An emergency stop button on the back of a delivery robot must be sunk level with the cover, yet take a flat palm and a 200 N push. With the button's axis at the cover's inner face as datum, the cover is 3 mm thick with a 104 mm square opening and M4 screws 64 mm above and below; the button has a 16 mm thread with a nut behind, and its 40 mm head stands 27 mm above its seat. Screw heads lie 26 mm inside, the robot's side wall is 57 mm to one side, and the recess should be easy to spot. One is fitted to each of 400 robots a year.

Depth comes first. The head stands 27 mm and the cover takes 3 mm of that, so the seat is 24 mm inside. Screw heads wait at 26 mm, which leaves 2 mm for the floor; 1.5 mm sheet clears them by 0.5 mm.

The box is 106 mm square inside, so the cover's opening hides its edges by 1 mm, and a hand has 32 mm round the head at that opening. Outside it is 109 mm, 2.5 mm off the side wall.

It is 5052-H32, cut by laser and folded as an open box, whose four walls stiffen the floor against the push. The corners stay open by about 2.8 mm, which saves welding but means the pocket isn't sealed.

Two ears, 60 mm wide, lie against the cover and carry clinch nuts at ±64 mm, so the screws go in from outside. Yellow powder coat sets off the red button.

CAD program (CadQuery, mm):

```python
"""Stop pocket."""

import cadquery as cq

SEAM = 0.3
THIN = 1.5
CLINCH = {4: (5.4, 7.9, 2), 6: (8.7, 11, 4)}  # self-clinching nuts: hole, body, height
POCKET = 106
POCKET_DEPTH = 24
POCKET_SCREW = 64
POCKET_EAR = 60
STOP_THREAD = 16


def block(length, width, bottom, top):
    """A box centred on the z axis, between two heights."""
    return (
        cq.Workplane("XY")
        .box(length, width, top - bottom, centered=(True, True, False))
        .translate((0, 0, bottom))
    )


half, low, ear = POCKET / 2 + THIN, -POCKET_DEPTH - THIN, POCKET_SCREW + 7
flat, relief = half - 2 * THIN - 0.5, POCKET_EAR / 2 + THIN

# The floor with one pair of walls, folded up along x
inside = block(2 * flat, POCKET, low + THIN, 0).edges("|X and <Z").fillet(THIN)
channel = (
    block(2 * flat, 2 * half, low, -SEAM)
    .edges("|X and <Z")
    .fillet(2 * THIN)
    .cut(inside)
)

# A screw ear, folded out from the wall
lug = (
    cq.Workplane("YZ")
    .moveTo(ear, -THIN)
    .lineTo(ear, 0)
    .lineTo(half + THIN, 0)
    .tangentArcPoint((half - THIN, -2 * THIN), relative=False)
    .lineTo(half - THIN, -10)
    .lineTo(half, -10)
    .lineTo(half, -2 * THIN)
    .tangentArcPoint((half + THIN, -THIN), relative=False)
    .close()
    .extrude(POCKET_EAR / 2, both=True)
)

pocket = (
    channel.union(channel.rotate((0, 0, 0), (0, 0, 1), 90))
    .cut(block(2 * relief, 2 * ear, -3 * THIN, 0))
    .union(lug)
    .union(lug.mirror("XZ"))
)
pocket = (
    pocket.copyWorkplane(cq.Workplane("XY"))
    .hole(STOP_THREAD + 0.3)
    .copyWorkplane(cq.Workplane("XY"))
    .pushPoints([(0, POCKET_SCREW), (0, -POCKET_SCREW)])
    .hole(CLINCH[4][0])
)

result = pocket
```
